- Lets an embroidery machine skip stitches: it swings a pin that pushes the needle driver off its needle bar.
- Motor: NEMA 17 stepper, D-shaft 5 mm across, 0.3 N m. Datum: the shaft's axis.
- Pin: 4 mm steel, parallel to the shaft, 42.5 mm in front of the axis and 58 mm below it. It must reach 32 mm past the lever, into the head.
- Load on the pin: 2.3 N backward from the driver's spring, while the pin pushes the driver forward.
- Motion: 10 degrees within 20 ms, and back.
- Room along the shaft: 22 mm between the motor's plate and the side of the head.
- 200 a year.

Ten degrees in 20 ms makes inertia the first concern, and strength hardly one. The spring asks for 2.3 × 0.058 = 0.13 N m; the rest of the motor's 0.3 N m is there to accelerate. So the lever is 6061 aluminium, about a third of the mass of steel, and it tapers from 14 mm at the shaft to 8 mm at the pin, where mass costs most.

The centres are 71.9 mm apart. The lever is 8 mm thick, which fits the 22 mm gap and gives the pin 8 mm of press fit in a 3.98 mm hole, enough to hold it square with 32 mm standing free. A 4 x 40 dowel serves as the pin.

An M3 set screw from the side bears on the flat of the motor's shaft. I mill the lever from the block in two set-ups and drill the cross hole in a jig.

The model, in CadQuery:

```python
"""Jump lever, laid along x: the shaft's axis is at the origin, and the pin at the far end. z runs along the shaft, from the motor toward the head.

JUMP_MOTOR and JUMP_PIN are the places of shaft and pin in the machine, as (to the rear, up); only their distance counts here.
"""

from math import dist
import cadquery as cq

JUMP_MOTOR = (76, 198)
JUMP_PIN = (33.5, 140)
FOR_DOWEL = {d: round(d - 0.02, 2) for d in (4, 6, 8)}

length = dist(JUMP_MOTOR, JUMP_PIN)
hole = FOR_DOWEL[4]

lever = (
    cq.Workplane("XY")
    .polyline([(-7, -7), (5, -7), (length + 4.5, -4), (length + 4.5, 4), (5, 7), (-7, 7)])
    .close()
    .extrude(8)
)
lever = lever.edges("|Z").edges("<X").fillet(4)
lever = lever.edges("|Z").edges(">X").fillet(3)

shaft_bore = cq.Workplane("XY").circle(5 / 2).extrude(8)
pin_bore = cq.Workplane("XY").center(length, 0).circle(hole / 2).extrude(8)
side_bore = cq.Workplane("XZ").center(0, 4).circle(3 / 2).extrude(-7)

result = lever.cut(shaft_bore).cut(pin_bore).cut(side_bore)
```
